Please design the rim for the wheels of a small classroom robot; we need 8,000 a year. Measure from the wheel's axis, with z = 0 at the tyre's inner side and z pointing outward.

The driving shaft is 5.4 mm round with flats 3.5 mm apart. It is of plain PA6. Its flats run from a shoulder at z = −6.1 to its end at z = 2.4, which has a 0.4 mm chamfer. The gear case ends at z = −6.7, save for a small boss that reaches z = −5.3, from 9.8 mm off the axis. The body is open within 11 mm of the axis. The rubber tyre has two beads of 48 mm bore, which need a 50 mm seat between z = 1.7 and 25.3. It goes on from the inner side. Nothing may stand beyond z = 27.

The wheel carries 2.3 N, 1.6 N sideways at the tread (radius 32.5 mm) and a peak torque of 0.1 N m. It is pressed on by hand and must pull off with less than 90 N. Use is indoors.

The shaft ends far inboard of the wheel's face, so a slim hub of 8.4 mm reaches in to the shoulder and hangs from five spokes at the outer side. Glass-filled PA6, injection moulded, keeps that long hub stiff. The spokes are hollow from behind, with walls of about 1.5 mm to match the barrel. The hollows run on to a radius of 23.4 mm, still 3 mm wide at their end. That is just inside the barrel's bore, so the mould's core still draws, and it leaves 1.6 mm of wall. If they ended at 21.2 mm, a solid lump 3.8 mm thick would be left where each spoke meets the barrel, and it would sink. The hub's wall is up to 3.2 mm thick beyond the socket; it may sink a little, but nothing fits there.

The socket has 0.15 mm of play for most of its length. Its last 2 mm fit closely and centre the shaft's end. Four small ribs, which bite 0.04 mm, hold the wheel on; I estimate 75 N at most to pull it off, still to be tested. The flats take the torque. If the close-fitting end bears it alone, on the 1.1 mm that the shaft fills short of its chamfer, that is about 32 MPa. Glass-filled PA6 stands this, and so does the shaft's plain PA6, which yields at about 45 MPa when moist.

The barrel is 50 mm across, which stretches the beads by 1 mm in radius. The outer flange is 54 mm across. The inner one is only 52.4 mm, since the tyre has to pass over it. Two mould slides form the bed between them.

The model, in build123d:

```python
"""Rim."""

import math
from build123d import *

sin, cos = lambda a: math.sin(math.radians(a)), lambda a: math.cos(math.radians(a))
TILE, THICK, WIDE = 19.5, 3.5, 7.5
PITCH = TILE + THICK
INNER = (WIDE + TILE) / 2
SEAM = INNER + PITCH / 2
WHEEL_WIDTH = 27
TRACK = 131
BARREL_R, FLANGE_R, FLANGE, RIM_WALL = 25, 27, 1.7, 1.5
SPOKES, SPOKE_TIP, SPOKE_VALLEY, SPOKE_BLEND, SPOKE_BACK = 5, 6, 10.5, 2.5, 18
HUB_D, HUB_FACE, DISH_D, DISH_DEPTH = 8.4, 25, 15, 3
HUB_CAP_D, HUB_CAP_TOP = 8, 23.8
SOCKET_PLAY, SOCKET_LAND, LAND_PRESS = 0.15, 2, 0.02  # a short land centres the shaft's end
RIB_R, RIB_CRUSH, RIB_LENGTH = 0.45, 0.04, 4.4  # four ribs grip the shaft; the wheel pulls off with 75 N at most
CASE_HALF = 9.4
SHAFT_D, SHAFT_FLATS, SHAFT_SHOULDER, SHAFT_END = 5.4, 3.5, 10, 18.5  # the output of a TT gearmotor
TAB_THICK = 3
MOTOR_X = SEAM + TAB_THICK / 2 + CASE_HALF
WHEEL_Z = (TRACK - WHEEL_WIDTH) / 2 - MOTOR_X
LOW = (Align.CENTER, Align.CENTER, Align.MIN)
HIGH = (Align.CENTER, Align.CENTER, Align.MAX)


def polar(radius, angle):
    return radius * cos(angle), radius * sin(angle)


def star(inset):
    """The outline of the five spokes, drawn in by inset."""
    step, tip = 360 / SPOKES, BARREL_R - 0.8 - inset / 2  # the hollows end just inside the barrel's bore, and leave no lump there
    half = math.degrees(math.atan((SPOKE_TIP / 2 - inset) / tip))
    return [polar(r, k * step + a) for k in range(SPOKES) for r, a in ((tip, -half), (tip, half), (SPOKE_VALLEY - 1.3 * inset, step / 2))]


def spoke_face(drop):
    """The section of the spokes' face, dished at the hub, lowered by drop."""
    face = [(DISH_D / 3, HUB_FACE - DISH_DEPTH), (DISH_D / 2, HUB_FACE), (DISH_D / 2 + 1.5, HUB_FACE), (BARREL_R, HUB_FACE - 3)]
    return [(0, SPOKE_BACK), (0, face[0][1] - drop), *((r + (0.6 * drop if r < 8 else 0), z - drop) for r, z in face), (BARREL_R, SPOKE_BACK)]


def spokes(inset):
    with BuildPart() as part:
        with BuildSketch(Plane.XY.offset(SPOKE_BACK)) as outline:
            Polygon(*star(inset), align=None)
            fillet(outline.vertices().sort_by_distance((0, 0, 0))[:SPOKES], SPOKE_BLEND + inset)
        extrude(amount=HUB_FACE - SPOKE_BACK + 0.5, taper=3)
        with BuildSketch(Plane.XZ):
            Polygon(*spoke_face(inset), align=None)
        revolve(axis=Axis.Z, mode=Mode.INTERSECT)
    return part.part


def shaft_section(size):
    """The output shaft's round with its two flats, larger by size."""
    with BuildSketch() as section:
        Circle((SHAFT_D + size) / 2)
        Rectangle(2 * SHAFT_D, SHAFT_FLATS + size, mode=Mode.INTERSECT)
    return section.sketch


bore, top, hub_end = BARREL_R - RIM_WALL, WHEEL_WIDTH, SHAFT_SHOULDER - WHEEL_Z
socket_end, rib = SHAFT_END - WHEEL_Z + 0.5, RIB_R - RIB_CRUSH
with BuildPart() as part:
    with BuildSketch(Plane.XZ):
        Polygon((bore + 0.2, 0.3), (FLANGE_R - 0.8, 0.3), (FLANGE_R - 0.8, FLANGE - 0.1), (BARREL_R, FLANGE), (BARREL_R, top - FLANGE), (FLANGE_R, top - FLANGE + 0.1),
                (FLANGE_R, top - 0.5), (FLANGE_R - 0.5, top), (BARREL_R, top), (BARREL_R - 0.3, top - 1), (bore + 0.3, top - 1.4), (bore, SPOKE_BACK), align=None)
    revolve(axis=Axis.Z)
    add(spokes(0))
    add(spokes(RIM_WALL), mode=Mode.SUBTRACT)
    with BuildSketch(Plane.XZ):
        Polygon((0, hub_end), (HUB_D / 2 - 0.3, hub_end), (HUB_D / 2, hub_end + 0.3), (HUB_D / 2 + 0.3, HUB_FACE - DISH_DEPTH + 0.3), (0, HUB_FACE - DISH_DEPTH + 0.3), align=None)
    revolve(axis=Axis.Z)
    with Locations((0, 0, HUB_FACE - DISH_DEPTH)):
        Cone(HUB_CAP_D / 2, HUB_CAP_D / 2 - 0.2, HUB_CAP_TOP - HUB_FACE + DISH_DEPTH, align=LOW)
    fillet(part.edges().filter_by(GeomType.CIRCLE).filter_by_position(Axis.Z, HUB_CAP_TOP - 0.01, HUB_CAP_TOP + 0.01).sort_by(SortBy.RADIUS)[0], 0.5)
    for size, end in ((-LAND_PRESS, socket_end), (SOCKET_PLAY, socket_end - SOCKET_LAND)):  # socket for a TT shaft
        extrude(Plane.XY.offset(hub_end) * shaft_section(size), end - hub_end, mode=Mode.SUBTRACT)
    chamfer(part.faces().sort_by(Axis.Z)[0].inner_wires()[0].edges(), 0.4)
    with Locations([(s * x, s * y, socket_end - RIB_LENGTH) for x, y in ((SHAFT_D / 2 + rib, 0), (0, SHAFT_FLATS / 2 + rib)) for s in (-1, 1)]):
        Cylinder(RIB_R, RIB_LENGTH, align=LOW)
        Cone(0.2, RIB_R, 1.5, align=HIGH)
    with Locations((0, 0, socket_end)):
        Cone(1.55, 1.3, HUB_CAP_TOP - RIM_WALL - socket_end, align=LOW, mode=Mode.SUBTRACT)

result = part.part
```
